Radial screws hold the seams of a robot arm's largest joints. This part covers one ring of them, so that dust stays out and no sleeve or skin catches on a screw.

- It lies in a groove 6.2 mm wide and 0.7 mm deep, in a painted link 80 mm across.
- In the groove's floor are ten countersunk M3 heads, 5.5 mm across, and a dowel, all 0.15 mm below the surface. The heads' seats are 5.8 mm across at the floor.
- It must come off by hand for service and go back on, over the full 80 mm.
- It must not creep out as the arm moves, and must not stand proud.
- The link may get warm to the touch.
- 300 a year.

Something that passes over 80 mm and then grips 78.6 mm has to stretch, so the band is elastic and needs no fastener or joint. Silicone keeps its stretch when warm and through repeated removal.

Seated, it is 0.7 mm thick and fills the groove flush to 80 mm. It is 6.2 mm wide as it sits, which is 6.3 mm as cut: it fills the groove from side to side and laps each screw's seat by 0.2 mm on both sides. A band 5.8 mm wide would be wider than the 5.5 mm screw heads, but no wider than their seats. Lying against one side of the groove, it would leave a slit of 0.2 mm open at each seat, and dust would get in. The groove's sides keep it from creeping.

It is cut from tube about 3 % smaller than its seat, so it always pulls inward. Cutting rings from tube needs no mould, and one tube gives many bands.

CAD program (build123d, mm):

```python
"""Large band. Its groove holds it. It is cut from tube 3% smaller and stretched on, but drawn here as it sits, not as it is cut"""

from functools import cache
from types import SimpleNamespace as Sizes
from build123d import *

BAND_W = 6.2
BAND_T = 0.7
SIX, TEN = range(0, 360, 60), [a for a in range(0, 360, 30) if a % 180 != 90]  # radial screws; none stands where a neck would hide it
SHOULDER = 0.5  # step in a link's bore, on which the cartridge's outer ring stops
LARGE = Sizes(name="large", outer=80, d=72, ring=12, reducer=21, race=57, hub=20, bolts=44, bolt=4, bolt_l=12, stator=60, gap_d=38, winding=23, tie_l=35,
              radial=TEN, seam=3, dowel=(4, 10), side=16, cap=68, cap_at=41.5, cap_screw=25, rated=60, peak=120, speed=180, motor="0.8 N m", grams=(150, 105, 95, 22, 48, 215, 62))
MEDIUM = Sizes(name="medium", outer=70, d=62, ring=11, reducer=18, race=48, hub=20, bolts=36, bolt=3, bolt_l=10, stator=50, gap_d=32, winding=19, tie_l=30,
               radial=SIX, seam=3, dowel=(3, 8), side=13, cap=60, cap_at=34, cap_screw=20, rated=30, peak=60, speed=225, motor="0.4 N m", grams=(92, 68, 62, 15, 30, 125, 36))
SMALL = Sizes(name="small", outer=58, d=50, ring=10.5, reducer=15, race=37, hub=16, bolts=26, bolt=3, bolt_l=10, stator=38, gap_d=27, winding=15, tie_l=25,
              radial=SIX, seam=2.5, dowel=(3, 8), side=13, cap=50, cap_at=30.5, cap_screw=16, rated=10, peak=25, speed=225, motor="0.14 N m", grams=(66, 32, 36, 8, 16, 52, 17))
WIDE = Sizes(name="wide", bearing="6802", shaft=15, race=17.9, seat=24, bore=11, tube=10, steady=("6700", 15, 4), hexagon=22, brake=(50, 13), posts=46, post=15,
             board=54, encoder=(20, 33), nut=18, lead=2.3, pad_hole=2.15, torque="0.9 N m", grams=(112, 10))
NARROW = Sizes(name="narrow", bearing="6801", shaft=12, race=14.9, seat=21, bore=9, tube=8, steady=("MR128", 12, 3.5), hexagon=17, brake=(38, 9), posts=34, post=11,
               board=44, encoder=(16, 28), nut=14, lead=1.6, pad_hole=1.15, torque="0.25 N m", grams=(38, 4))
COVER_T = 2.5
EAR_T = 1.5
ENCODER_GAP = 1.3
for _rear in (WIDE, NARROW):
    _rear.hole = _rear.tube + 3.5  # in the board
    _rear.pads = _rear.posts - 0.6  # circle of the phase wires
    _rear.plugs = _rear.board - 7.4
    _rear.hub = EAR_T + _rear.post - ENCODER_GAP  # end of the rotor's hub, from the motor cover
    _rear.spanner = _rear.encoder[0] - 3.5  # between the pin spanner's holes in the encoder hub
    _rear.stub = _rear.hub - _rear.steady[2] - 1  # end of the rotor shaft, likewise
for _s, _rear in ((LARGE, WIDE), (MEDIUM, WIDE), (SMALL, NARROW)):
    _s.rear = _rear
    _s.inner = _s.ring - 3.5  # width of the output bearing's inner ring
    _s.housing = _s.reducer + _s.winding + 4  # end of the stator housing
    _s.cover = _s.housing + COVER_T
    _s.iron = (_s.reducer + 6, _s.cover - 7.5)  # the motor's laminations and magnets
    _s.board = _s.cover + EAR_T + _rear.post
    _s.body = _s.d - 2 * SHOULDER - 0.2  # all that lies behind the outer ring
    _s.ties = _s.d - 6.5


def outline(points, plane=Plane.XZ):
    """A sketch through corners (u, v), or (u, v, radius) where they are round."""
    with BuildSketch(plane) as sketch:
        with BuildLine():
            Polyline(*[p[:2] for p in points], close=True)
        make_face()
        for u, v, *radius in points:
            if radius and radius[0]:
                fillet(sketch.vertices().sort_by_distance((u, v, 0))[0], radius[0])
    return sketch.sketch


def ring(bore, d, z0, z1):
    """The section of a plain ring, to be revolved."""
    return outline([(bore / 2, z0), (d / 2, z0), (d / 2, z1), (bore / 2, z1)])


@cache
def make_ring(bore, d, length):
    """Spacers, collars, bands, tubes and bushes."""
    with BuildPart() as plain:
        revolve(ring(bore, d, 0, length), Axis.Z)
    return plain.part


s = LARGE

result = Pos(0, 0, -0.2) * make_ring(s.outer - 2 * BAND_T, s.outer, BAND_W)  # it fills the groove, whose sides are at z = -0.2 and 6, and so laps the screws' seats
```
